This is the fine height control of a shooting rest: a hand-turned nut that carries the cradle on an upright screw.

- Screw: 3/4-10, steel, kept from turning.
- Rests on a PTFE ring, 47 mm outside and 19.5 mm inside, which is the height datum.
- A jam nut 37 mm across comes down on its top face as the lower stop. Overall height no more than 15 mm.
- A screw head passes level with that top face, from 44 mm outwards. Everything out there must stay at least 2 mm lower.
- Handles begin 92 mm from the axis.
- 0.1 mm of height must take at least 15 mm of hand movement.
- Carries 120 N while turning.
- Outdoors, in full view. 1,000 a year.

At 2.54 mm a turn, 15 mm of movement for 0.1 mm needs a rim of at least 121 mm. I take 148 mm, which gives 18 mm and stays inside the handles. Six spokes put one under the fingers every 60 degrees, or 0.42 mm of height.

Brass runs well on a steel thread, casts cleanly and takes polish and chrome. The casting has 1.5 mm of stock on both hub faces. Bearing face and thread are turned in one chucking, so the wheel sits square, and the thread is masked from plating.

The hub is 13 mm high, with five turns of thread. Its 51 mm flange covers the whole ring, and a 30 mm boss meets the nut. The spokes are 17 mm wide and 6.5 mm thick, with their tops 3.5 mm below the boss. Their edges are rounded by 3 mm and their roots blended at 13 mm.

The part in CadQuery (millimetres):

```python
"""Mariner wheel."""

import cadquery as cq

INCH = 25.4
UNC_3_4 = (19.05, INCH / 10)
WHEEL_D = 148
WHEEL_H = 13
SPOKES = 6
SPOKE_W = 17
SPOKE_Z = 3
SPOKE_T = 6.5
WEB_R = 13
FLANGE_D, WHEEL_BOSS_D, WHEEL_STOCK = 51, 30, 1.5


def make_wheel_casting():
    stock, top = WHEEL_STOCK, SPOKE_Z + SPOKE_T
    star = cq.Workplane("XY")
    for k in range(SPOKES // 2):
        spoke = (
            cq.Workplane("XY", origin=(0, 0, SPOKE_Z))
            .slot2D(WHEEL_D, SPOKE_W, k * 360 / SPOKES)
            .extrude(SPOKE_T)
        )
        star = spoke if k == 0 else star.union(spoke)
    # the inner corners between the spokes
    corners = cq.selectors.BoxSelector(
        (-1.5 * SPOKE_W, -1.5 * SPOKE_W, 0), (1.5 * SPOKE_W, 1.5 * SPOKE_W, WHEEL_H)
    )
    star = star.edges("|Z").edges(corners).fillet(WEB_R)
    star = star.faces("|Z").edges().fillet(3)

    flange, boss = FLANGE_D / 2, WHEEL_BOSS_D / 2
    hub = (
        cq.Workplane("XZ")
        .polyline([
            (0, -stock),
            (flange - 0.3, -stock),
            (flange, SPOKE_Z),
            (flange, top),
            (boss, top + 1),
            (boss - 0.4, WHEEL_H + stock),
            (0, WHEEL_H + stock),
        ])
        .close()
        .revolve(360, (0, 0, 0), (0, 1, 0))
    )
    # the foot of the boss is the second smallest circle
    hub = hub.edges("%CIRCLE").edges(cq.selectors.RadiusNthSelector(1)).fillet(2.5)
    return star.union(hub)


wheel = (
    make_wheel_casting()
    .intersect(
        cq.Workplane("XY").box(
            WHEEL_D + 1, WHEEL_D + 1, WHEEL_H, centered=(True, True, False)
        )
    )
    .faces(">Z")
    .workplane(origin=(0, 0, 0))
    .hole(UNC_3_4[0])
)

result = wheel
```
